The motor and rotor of a benchtop centrifuge, about 10 kg together, float on three soft rubber mounts. A plate joins the motor to them. Positions are from the spindle's axis, with 0° to the rear.
- Mounts: M6 studs at 82 mm radius, at 60°, 180° and 300°. Each mount is 25 mm across and gives 30 N/mm upright.
- Motor: 120 mm across, stands on the plate, with four M5 threads at 40 mm radius, at 45°, 135°, 225° and 315°.
- Vibration sensor: on the upper face, with M3 screws 68 mm to the front and 22 mm to either side. Its foot is 52 mm long.
- Room: a circuit board with plugs on top starts 70 mm to the rear, a resistor 110 mm to the side at 270°.
- Stiffness: the mounts alone should decide how the motor sways.
- We build 3,000 machines a year.

Three mounts suggest a triangle, and the circuit board demands one. Its sides lie 66 mm from the axis, so the rear one passes the board with 4 mm to spare, where a disc that reached the mounts would run into one of its plugs. The 120 mm motor still stands wholly on the plate. The corners are rounded at 95 mm radius, just beyond the mounts' rims at 94.5 mm.

It is laser cut from 4.76 mm S355 plate and zinc plated. The weight is only 10 x 9.81 / 3 = 33 N on each mount, so stiffness counts more than strength. The longest corner, 58 mm wide at the mount and reaching 54 mm from the motor's screws, gives at least 3 x 205,000 x 519 / 54³ = about 2,000 N/mm. That is over sixty times a mount's 30 N/mm.

The thickness also gives the sensor's M3 screws 4 mm of thread. Studs and motor screws pass through 6.6 and 5.5 mm holes, and the centre has a 30 mm hole.

The model, in OpenSCAD:

```openscad
// Motor plate.

$fn = 192;

HEAVY = 4.76;
CLEAR_M5 = 5.5;
CLEAR_M6 = 6.6;
MOUNT_R = 82;
MOTOR_BOLT_R = 40;
MOUNTS = [for (a = [60, 180, 300]) MOUNT_R * [cos(a), sin(a)]];
MOTOR_SCREWS = [for (a = [45 : 90 : 315]) MOTOR_BOLT_R * [cos(a), sin(a)]];
SENSOR_AT = [-68, 0];
SENSOR_PITCH = 44;

// Round holes of diameter d, as a flat profile.
module holes(places, d) {
    for (p = places)
        translate(p) circle(d = d);
}

linear_extrude(HEAVY)
    difference() {
        intersection() {
            rotate(60) circle(MOUNT_R + 50, $fn = 3);
            circle(MOUNT_R + 13);
        }
        circle(15);
        holes(MOUNTS, CLEAR_M6);
        holes(MOTOR_SCREWS, CLEAR_M5);
        holes([for (s = [-1, 1]) SENSOR_AT + [0, s * SENSOR_PITCH / 2]], 3);
    }
```
